- Hull-side wall of a bomb-disposal robot's track unit; 4 a year. Places are y/z in mm: y rearward from the turret axis, z up from the ground.
- Fixed axles, Ø12 ends: −410/46, −160/46, 93/46, −4/219, −340/357.
- Rear axle, Ø12: 338/56, sliding 8 each way. Its tensioner: M5 clinch nuts at 290/44 and 290/68.
- Gearbox: four M6 on Ø75 about −545/278, the first 70° up from rearward. A Ø32 hub turns in the middle.
- Hull bars, M10: −408/316, −250/170, 20/160. Welded brace, M8, up to 1 mm out of place: 213/71, 213/99.
- Stays, M6: −500/143, −300/58, −32/52.
- Slide rails, M5: −340, −230, −88, 22, 161 and 271, all at z 40; −463/100, −534/184.
- Cleats sweep past 30 from the small axles, 41 from the rear one, 77 from the gearbox's.
- The track motor's cable, Ø8, passes through at −260/250.
- Load on this plate: up to 900 N at an axle, from ground and chain together. Mud, rain.

One flat plate can hold every axle in line, so I cut it by laser from 4 mm 5052 sheet and paint it. An axle's 900 N on 12 × 4 mm of hole edge is only 19 MPa.

The outline is a band drawn round the end wheels: 20 mm from the small axles, 30 from the rear one and 57 from the gearbox's. The axle at −4/219 lies under a straight of the band, 15 mm from the edge. That leaves at least 10 mm to the passing cleats with the rear axle at mid-slot, but only 3 mm behind it with the axle right forward. The rear axle runs in a slot 12.2 mm wide with 16 mm between its end centres, which gives the 8 mm each way.

The gearbox's middle hole is 40 mm, 4 mm clear all round the turning hub. The brace's M8 screws get 11 mm holes, so a weld that is 1 mm out still bolts up. Two windows with 6 mm corners, between the axles and the bars, take out about 0.3 kg. The upper one also lets the motor's cable through, 21 mm clear of its edge.

CAD program (OpenSCAD, mm):

```openscad
// Inner plate. x and y here are the brief's y and z; z runs through the sheet.

$fn = 96;
eps = 0.01;

// ISO 273 medium
CLEAR_M5 = 5.5;
CLEAR_M6 = 6.6;
CLEAR_M10 = 11;
CLINCH_M5 = 6.4;  // shank
CHAIN_PITCH = 12.7;  // ISO 606, 08B
EDGE_BREAK = 0.2;  // on the cut edges of sheets that a hand meets
PLATE_T = 4;
CLEAT_T = 8;
PAD_H = 7;
LUG_H = 8.9;
DRIVE_TEETH = 34;
IDLER_TEETH = 11;
REAR_TEETH = 16;
RAIL_LUG = [55, 23];
RAIL_GAP = 2;
SLOPE_RAIL = 130;  // up the front slope from the first road wheel
DRIVE_AT = [-545, 278];
APEX_AT = [-340, 357];
CARRIER_AT = [-4, 219];
ROAD_Y = [-410, -160, 93];
TENSION_TRAVEL = 8;
NOSE_R = 57;
PLATE_RIM = 20;
STAYS_AT = [[-500, 143], [-300, 58], [-32, 52]];
WINDOWS = [
    [[-345, 225], [-125, 225], [-320, 315], [-345, 315]],
    [[-200, 85], [-50, 85], [-50, 195], [-200, 195]]
];
WINDOW_R = 6;
AXLE_END = 12;
TENSION_AHEAD = 48;
TENSION_SCREWS = 24;
GEARBOX_TILT = 25;
GEARBOX_PCD = 75;
HUB_BOSS = 32;
CROSS_BARS_AT = [[-408, 316], [-250, 170], [20, 160]];
BRACE_SCREWS = [[213, 71], [213, 99]];

function heading(a, b) = atan2(b[1] - a[1], b[0] - a[0]);
function polar(r, angle, centre = [0, 0]) = centre + r * [cos(angle), sin(angle)];
function pitch_radius(teeth) = CHAIN_PITCH / 2 / sin(180 / teeth);

GROUND_PITCH_Z = LUG_H + CLEAT_T + PAD_H;
IDLER_R = pitch_radius(IDLER_TEETH);
REAR_R = pitch_radius(REAR_TEETH);
DRIVE_R = pitch_radius(DRIVE_TEETH);

REAR_AXLE_Y = 338.456;  // where a chain of 176 pitches closes round the wheels
REAR_AT = [REAR_AXLE_Y, GROUND_PITCH_Z + REAR_R];
ROAD_AT = [for (y = ROAD_Y) [y, GROUND_PITCH_Z + IDLER_R]];
AXLES_AT = concat(ROAD_AT, [CARRIER_AT, APEX_AT]);

GEARBOX_SCREWS = [for (k = [0:3]) polar(GEARBOX_PCD / 2, GEARBOX_TILT + 45 + 90 * k, DRIVE_AT)];
TENSION_HOLES = [for (side = [-1, 1]) REAR_AT + [-TENSION_AHEAD, side * TENSION_SCREWS / 2]];

// the outward direction of the track's front slope
SLOPE_WAY = heading(DRIVE_AT, ROAD_AT[0]) - acos((DRIVE_R - IDLER_R) / norm(ROAD_AT[0] - DRIVE_AT));
RAIL_OUT = IDLER_R + LUG_H - RAIL_GAP;
RAIL_ENDS = concat(ROAD_Y, [REAR_AXLE_Y]);
SLOPE_RAIL_AT = polar(SLOPE_RAIL, SLOPE_WAY - 90, polar(RAIL_OUT, SLOPE_WAY, ROAD_AT[0]));

module wheel_rim(at, r) {
    translate(at) {
        cylinder(h = PLATE_T, r = r - EDGE_BREAK, $fn = 360);
        translate([0, 0, EDGE_BREAK])
            cylinder(h = PLATE_T - 2 * EDGE_BREAK, r = r, $fn = 360);
    }
}

module blank() {
    hull() {
        wheel_rim(REAR_AT, REAR_R - IDLER_R + PLATE_RIM);
        wheel_rim(APEX_AT, PLATE_RIM);
        wheel_rim(DRIVE_AT, NOSE_R);
        wheel_rim(ROAD_AT[0], PLATE_RIM);
    }
}

module holes(places, d) {
    for (at = places)
        translate(at) circle(d = d);
}

module rail_holes() {
    holes([for (side = [-1, 1]) [side * RAIL_LUG[0], RAIL_LUG[1]]], CLEAR_M5);
}

module openings() {
    holes([DRIVE_AT], HUB_BOSS + 8);
    holes(concat(GEARBOX_SCREWS, STAYS_AT), CLEAR_M6);
    holes(AXLES_AT, AXLE_END + 0.2);
    holes(TENSION_HOLES, CLINCH_M5);

    for (k = [0:2])
        translate([(RAIL_ENDS[k] + RAIL_ENDS[k + 1]) / 2, ROAD_AT[0][1] - RAIL_OUT])
            rail_holes();
    translate(SLOPE_RAIL_AT) rotate(SLOPE_WAY + 90) rail_holes();

    hull()
        holes([for (side = [-1, 1]) REAR_AT + [side * TENSION_TRAVEL, 0]], AXLE_END + 0.2);

    holes(concat(CROSS_BARS_AT, BRACE_SCREWS), CLEAR_M10);  // the brace's M8 screws have room for the error of its welding

    for (window = WINDOWS)
        offset(r = WINDOW_R) offset(delta = -WINDOW_R) polygon(window);
}

difference() {
    blank();
    translate([0, 0, -eps])
        linear_extrude(height = PLATE_T + 2 * eps) openings();
}
```
